Job: close a quadcopter's arm clamp from below and hang the battery from it.

Datum: middle of the plate, x forward.
- M3 button-head screws, heads 5.7 mm across, bear on the underside at (±24.5, ±14) and (±20.5, 0). They locate the arms, which lie on the top face.
- The two on the centre line are 10 mm long and should end flush with nuts whose far face is 8.5 mm above the top face.
- A 20 mm wide battery strap crosses over the plate's middle from side to side and pulls down with 25 N.
- M2 screws at (±10, ±10), heads 3.8 mm, sit above the plate and must be reached from below.
- A battery pad, 50 × 26 mm, is stuck underneath. It is only 12 mm wide between x = ±15, and is cut away round the M3 heads.
- The arms put 320 N of tension along x.
- Used in wet grass. 300 a year. Carbon- and glass-fibre sheet can't be cut here.

The strap decides the middle of this plate. Two slots, 23.6 × 3.8 mm, at y = ±11 leave an 18 mm strip for it to hang on. With 25 N over the 41 mm between the centre-line screws, a 2 mm phenolic strip sees about 21 MPa, and the arms' tension adds 7. The sheet stands about 100.

Centre-line screws need 1.5 mm of plate under their heads, so each gets a spot face 0.5 mm deep and 6.2 mm across. All six holes are 3.15 mm, to hold the arms in place, with 0.3 mm lead-ins.

Four 4.5 mm holes pass the M2 heads and their driver. They run into the ends of the strap slots, which does no harm because the strip stays 15.5 mm wide there. The plate is routed with the screw-head side up, so spot faces and lead-ins need no second setting. Its ends are hollowed to x = ±25.5, just beyond the pad.

The part in FreeCAD (millimetres):

```python
"""Lower plate. Drawn as it is routed, with the face that takes the screw heads up."""

import math
import FreeCAD as App
import Part
from FreeCAD import Vector

STANDOFF_X, STANDOFF_Y = 24.5, 14  # the four outer screws, which end in standoffs higher up
ROOT_SCREW_X = 20.5  # on the centre line
STACK_PITCH = 20
CLOSE_HOLE = 3.15
LEAD_IN = 0.3  # at the mouths that screws enter
PLATE_T = 2
EAR_R = 4.4  # round each outer screw
LOWER_WAIST = 15
STRAP_SLOT_L, STRAP_SLOT_W, STRAP_SLOT_Y, STRAP_SLOT_R = 23.6, 3.8, 11, 1.8  # for a strap up to 20 wide
STACK_ACCESS = 4.5  # passes an ISO 4762 M2 stack screw and its driver through the lower plate
LOWER_END = 25.5
ROOT_SEAT_D, ROOT_SEAT_DEPTH = 6.2, 0.5  # spot faces that bring the root screws' tips flush with their nuts
STANDOFFS = [(sx * STANDOFF_X, sy * STANDOFF_Y) for sx in (1, -1) for sy in (1, -1)]
ROOT_SCREWS = [(ROOT_SCREW_X, 0), (-ROOT_SCREW_X, 0)]
STACK_HOLES = [(sx * STACK_PITCH / 2, sy * STACK_PITCH / 2) for sx in (1, -1) for sy in (1, -1)]
STRAP_SLOTS = [(0, STRAP_SLOT_Y), (0, -STRAP_SLOT_Y)]


def at_height(points, z):
    return [Vector(x, y, z) for x, y in points]


def ear_point(x, angle):
    """A point on the ear round the outer screw at x, on the +y side."""
    a = math.radians(angle)
    return Vector(x + EAR_R * math.cos(a), STANDOFF_Y + EAR_R * math.sin(a), 0)


def ear_arc(x, start, end):
    return Part.Arc(ear_point(x, start), ear_point(x, (start + end) / 2), ear_point(x, end)).toShape()


def hollow_angle(along, inset):
    """Angle off square at which a hollow edge meets two ears, 2 x along apart, if its middle lies inset inside their centres."""
    radius = (along**2 + inset**2 - EAR_R**2) / (2 * (EAR_R + inset))
    return math.degrees(math.atan2(along, radius - inset))


def side_line(waist, front_angle, rear_angle):
    """Left side of a plate: front ear, hollow waist and rear ear."""
    lean = hollow_angle(STANDOFF_X, STANDOFF_Y - waist)
    front = ear_arc(STANDOFF_X, front_angle, 90 + lean)
    hollow = Part.Arc(
        ear_point(STANDOFF_X, 90 + lean), Vector(0, waist, 0), ear_point(-STANDOFF_X, 90 - lean)
    ).toShape()
    rear = ear_arc(-STANDOFF_X, 90 - lean, rear_angle)
    return [front, hollow, rear]


def end_line(x, corner):
    """Hollow end of a plate, from corner through x on the centre line to the other side."""
    return Part.Arc(corner, Vector(x, 0, 0), Vector(corner.x, -corner.y, 0)).toShape()


lean = hollow_angle(STANDOFF_Y, STANDOFF_X - LOWER_END)
side = side_line(LOWER_WAIST, -lean, 180 + lean)
other_side = [edge.mirror(Vector(0, 0, 0), Vector(0, 1, 0)) for edge in reversed(side)]
front_end = end_line(LOWER_END, ear_point(STANDOFF_X, -lean))
rear_end = end_line(-LOWER_END, ear_point(-STANDOFF_X, 180 + lean))
outline = Part.Wire(side + [rear_end] + other_side + [front_end])
plate = Part.Face(outline).extrude(Vector(0, 0, PLATE_T))

for x, y in STRAP_SLOTS:
    slot = Part.makeBox(
        STRAP_SLOT_L, STRAP_SLOT_W, PLATE_T, Vector(x - STRAP_SLOT_L / 2, y - STRAP_SLOT_W / 2, 0)
    )
    corners = [e for e in slot.Edges if e.BoundBox.ZLength > PLATE_T / 2]
    plate = plate.cut(slot.makeFillet(STRAP_SLOT_R, corners))

for p in at_height(STACK_HOLES, 0):
    plate = plate.cut(Part.makeCylinder(STACK_ACCESS / 2, PLATE_T, p))

for p in at_height(ROOT_SCREWS, PLATE_T - ROOT_SEAT_DEPTH):
    plate = plate.cut(Part.makeCylinder(ROOT_SEAT_D / 2, ROOT_SEAT_DEPTH, p))

for p in at_height(STANDOFFS + ROOT_SCREWS, 0):
    plate = plate.cut(Part.makeCylinder(CLOSE_HOLE / 2, PLATE_T, p))

for p in at_height(STANDOFFS, PLATE_T) + at_height(ROOT_SCREWS, PLATE_T - ROOT_SEAT_DEPTH):
    plate = plate.cut(
        Part.makeCone(CLOSE_HOLE / 2, CLOSE_HOLE / 2 + LEAD_IN, LEAD_IN, p - Vector(0, 0, LEAD_IN))
    )

result = plate.removeSplitter()
Part.show(result)
```
